At the fingertip of a sensing glove, a stretched light guide has to be fastened to the finger. It pulls toward the hand with 2.5 N in a fist, and with perhaps 5 N on sticky skin.

At the fastening point the finger is 18 mm in diameter and narrows toward its tip by 1 in 12 on each side. The guide's firm end is 13 × 5 mm, with its underside 11.5 mm above the finger's axis. Each edge has a notch 5 mm long and 1 mm deep. The middle 9 mm of its width carries the light and mustn't be touched. Two 0.6 mm leads, one on each side, are to be held here so that they don't work at their solder joints. Nail and fingertip pad stay bare. The maker needs 200 a year.

The pull is toward the thicker part of the finger, so a tapered bore holds by itself. I give the band the finger's own 1 in 12, with a bore of 17.4 mm at mid-length, 0.6 mm under size. It is open by 10 mm underneath and springs on, so it is printed in PA12 from powder, which is strong in every direction.

It is 5 mm long and drops into the guide's notches. The 11 × 4.7 mm window squeezes the rims by 0.3 mm and stands 0.4 mm clear of the light-carrying middle.

The guide pulls 14 mm above the finger's axis, so 2.5 N tips the band with 35 N·mm. On a 5 mm base that would take a couple of 7 N at the edges. A saddle reaching 4 mm further back, 8 mm wide and 1.2 mm thick, makes the base 9 mm and the couple 3.9 N. It passes 0.8 mm under the guide. On sticky skin 5 N doubles the couple to 7.8 N, where the band alone would need 14 N. At the saddle's root that is 7.8 N × 4 mm = 31 N·mm, or 16 MPa, and PA12 bears about 45 MPa. The 2 mm eyelets at the sides hold the leads in adhesive.

CAD program (build123d, mm):

```python
"""Outer ring 18, placed where it sits on the index finger of a posed hand, so it lies aslant and away from the origin.
make_ring builds it square, with its origin on the underside of the light guide, here called the strip, and X toward the fingertip."""

import functools
import math
from collections import namedtuple
from build123d import *

POSE = Pos(Z=-35) * Rot(Y=-14)
Digit = namedtuple("Digit", "knuckle aim links bends sizes root clamp inner outer tip lenses")
DIGITS = {
    "Thumb": Digit((59.5, -42.5, 50.5), (-19, 32, 71), (32, 27), (-8, -11), (20, 16), 55, 13, 17, 16, 27, (23.5, 9.8, 8)),
    "Index": Digit((91.5, -21.5, 80), (-3, 5, 18), (43, 23, 22), (0, 12, 5), (20, 18), 42, 16, 32, 9, 27, (24, 9.9, 10)),
    "Middle": Digit((90.5, 0, 88.5), (4, 5, 8), (47, 25, 22), (2, 13, 4), (20, 18), 45, 13, 37.5, 9, 25, (28, 10.5, 10)),
    "Ring": Digit((87, 19.5, 81.5), (10, 5, -9), (44, 27, 22), (-2, 16, 8), (18, 16), 43, 13, 33, 9, 25, (28.5, 11, 9)),
    "Little": Digit((84, 41, 74), (10, 5, -38), (35, 17, 20), (0, 3, 6), (17, 15), 53, 13, 26, 9, 20, (27, 10, 9)),
}
STRIP_W, STRIP_T = 13, 5
CHANNEL_W = 9
WAIST = 1
SQUEEZE = 0.3
RELIEF = 0.4  # every window stands clear of the core, which would lose light where it is touched
RING_L, RING_WALL, SLIDE_PLAY = 5, 1.5, 0.25
BRIDGE_R, BLEND_R = 1, 0.8
NECK = 1.5  # from the strip to the finger at the inner ring
RING_GAP, RING_GRIP = 10, 0.6  # opening on the palm side, and how much smaller the bore is than the finger
FLARE = (0.35, 1.2)  # the bore's mouths are eased for the skin: how much, and how far in
TAPER = 1 / 12  # a side, of the fingertip and of the outer ring's bore: the strip's pull seats the ring
SADDLE_L, SADDLE_W, SADDLE_T = 4, 8, 1.2  # under the strip, behind the outer ring: it keeps the band from cocking into the finger
EYE_D, EYE_HOLE, EYE_Y = 4, 2, 9.8
EYE_Z = {"inner": 1, "outer": -1}
WEB_Y, WEB_FOOT, WEB_HOLE, WEB_HOLE_AT = 10.8, 30, 1.2, (8, -2.2)  # a pierced web runs from each inner eyelet down to the band, at this angle
LEAD_IN = 0.3
C, LOW, HIGH = Align.CENTER, Align.MIN, Align.MAX


def depth(d):
    """From the finger's axis to the strip's underside."""
    return NECK + d.sizes[0] / 2


def bone(d, k):
    """Place of link k at its joint, X along it. Link 0 lies behind the knuckle, link -1 is the last."""
    yaw, pitch, roll = d.aim
    place = Pos(d.knuckle) * Rot(Z=yaw) * Rot(Y=pitch) * Rot(X=roll)
    for i in range(k % (len(d.links) + 1)):
        place = place * Pos(X=d.links[i - 1] if i else 0) * Rot(Y=d.bends[i])
    return place


def over(d, k, x):
    """Place on the strip's underside, x past the joint of link k."""
    return bone(d, k) * Pos(x, 0, depth(d))


GRIPPING = (STRIP_W - 2 * WAIST, STRIP_T - SQUEEZE)
RUNNING = (STRIP_W + 2 * SLIDE_PLAY, STRIP_T + 2 * SLIDE_PLAY)


def window(wide, high, long):
    """The way for the strip through a clamp or ring: it bears on the rims only, and has a lead-in at both ends."""
    with BuildPart() as way_through:
        with BuildSketch(Plane.YZ):
            with Locations((0, STRIP_T / 2)):
                Rectangle(wide, high)
                Rectangle(CHANNEL_W, STRIP_T + 2 * RELIEF)
        extrude(amount=long, both=True)
        for end in (1, -1):
            with BuildSketch(Plane((end * (long / 2 - LEAD_IN), 0, STRIP_T / 2), x_dir=(0, 1, 0), z_dir=(end, 0, 0))):
                Rectangle(wide, high)
            extrude(amount=2 * LEAD_IN, taper=-45)
    return way_through.part


@functools.cache
def make_ring(kind, sizes):
    """An open finger ring with a bridge for the strip and two eyelets. Origin on the strip's underside, X along the finger.
    An outer ring grips the strip, and hands its pull to the finger through a tapered bore and a saddle."""
    outer = kind == "outer"
    centre, finger, taper = -(NECK + sizes[0] / 2), sizes[outer] / 2, TAPER * outer
    bore, axis = finger - RING_GRIP / 2, Axis((0, 0, centre), (1, 0, 0))
    with BuildPart() as ring:
        with BuildSketch(Plane.YZ) as face:
            with Locations((0, STRIP_T / 2)):
                RectangleRounded(*(size + 2 * RING_WALL for size in RUNNING), BRIDGE_R)
            with Locations((0, centre)):
                Circle(bore + RING_WALL)
                Rectangle(STRIP_W, -centre, align=(C, LOW))
            with Locations((0, EYE_Z[kind])):
                SlotCenterToCenter(2 * EYE_Y, EYE_D)
            fillet([v for v in face.vertices() if abs(v.Y - EYE_Z[kind] - EYE_D / 2) + abs(abs(v.X) - RUNNING[0] / 2 - RING_WALL) < 1e-6], BLEND_R)
            if not outer:
                y, z = ((bore + RING_WALL) * f(math.radians(WEB_FOOT)) for f in (math.cos, math.sin))
                Polygon((-y, centre + z), (y, centre + z), (WEB_Y, EYE_Z[kind]), (-WEB_Y, EYE_Z[kind]), align=None)
                with Locations((0, WEB_HOLE_AT[1])), GridLocations(2 * WEB_HOLE_AT[0], 0, 2, 1):
                    Circle(WEB_HOLE / 2, mode=Mode.SUBTRACT)
            with Locations((0, EYE_Z[kind])), GridLocations(2 * EYE_Y, 0, 2, 1):
                Circle(EYE_HOLE / 2, mode=Mode.SUBTRACT)
            with Locations((0, centre)):
                Circle(bore - taper * RING_L / 2, mode=Mode.SUBTRACT)
                Rectangle(RING_GAP, 2 * bore, align=(C, HIGH), mode=Mode.SUBTRACT)
            fillet([v for v in face.vertices() if abs(abs(v.X) - RING_GAP / 2) < 1e-6], 0.4)
        extrude(amount=RING_L / 2, both=True)
        chamfer([e for e in ring.edges().filter_by(GeomType.CIRCLE) if e.is_closed and abs(e.radius - EYE_HOLE / 2) < 1e-6], LEAD_IN)
        chamfer([e for e in ring.edges().filter_by(Axis.X, reverse=True) if e.center().Z > STRIP_T], LEAD_IN)
        with BuildSketch(Plane.XY.offset(centre)):  # the bore
            seat = [(x, bore - taper * x + ease) for x, ease in ((RING_L / 2, FLARE[0]), (RING_L / 2 - FLARE[1], 0), (FLARE[1] - RING_L / 2, 0), (-RING_L / 2, FLARE[0]))]
            Polygon((-RING_L / 2, 0), (RING_L / 2, 0), *seat, align=None)
        revolve(axis=axis, mode=Mode.SUBTRACT)
        add(window(*(GRIPPING if outer else RUNNING), RING_L), mode=Mode.SUBTRACT)
        if outer:
            rear = -RING_L / 2 - SADDLE_L
            with BuildPart(mode=Mode.PRIVATE) as saddle:
                with BuildSketch(Plane.XY.offset(centre)):
                    Polygon(*[(x, finger - taper * x + up) for x, up in ((rear - 1, 0), (1, 0), (1, SADDLE_T), (rear - 1, SADDLE_T))], align=None)
                revolve(axis=axis)
                with BuildSketch(Plane.XY.offset(centre)):
                    RectangleRounded(-rear, SADDLE_W, SADDLE_W / 4, align=(HIGH, C))
                extrude(amount=-centre, mode=Mode.INTERSECT)
                fillet(saddle.edges().filter_by(Axis.Z, reverse=True), 0.4)
            add(saddle.part)
    return ring.part


thumb, index, middle, ring, little = digits = list(DIGITS.values())
outer_ring = lambda d: POSE * over(d, -1, d.outer) * make_ring("outer", d.sizes)

result = [outer_ring(d) for d in (index, middle)][0]
```
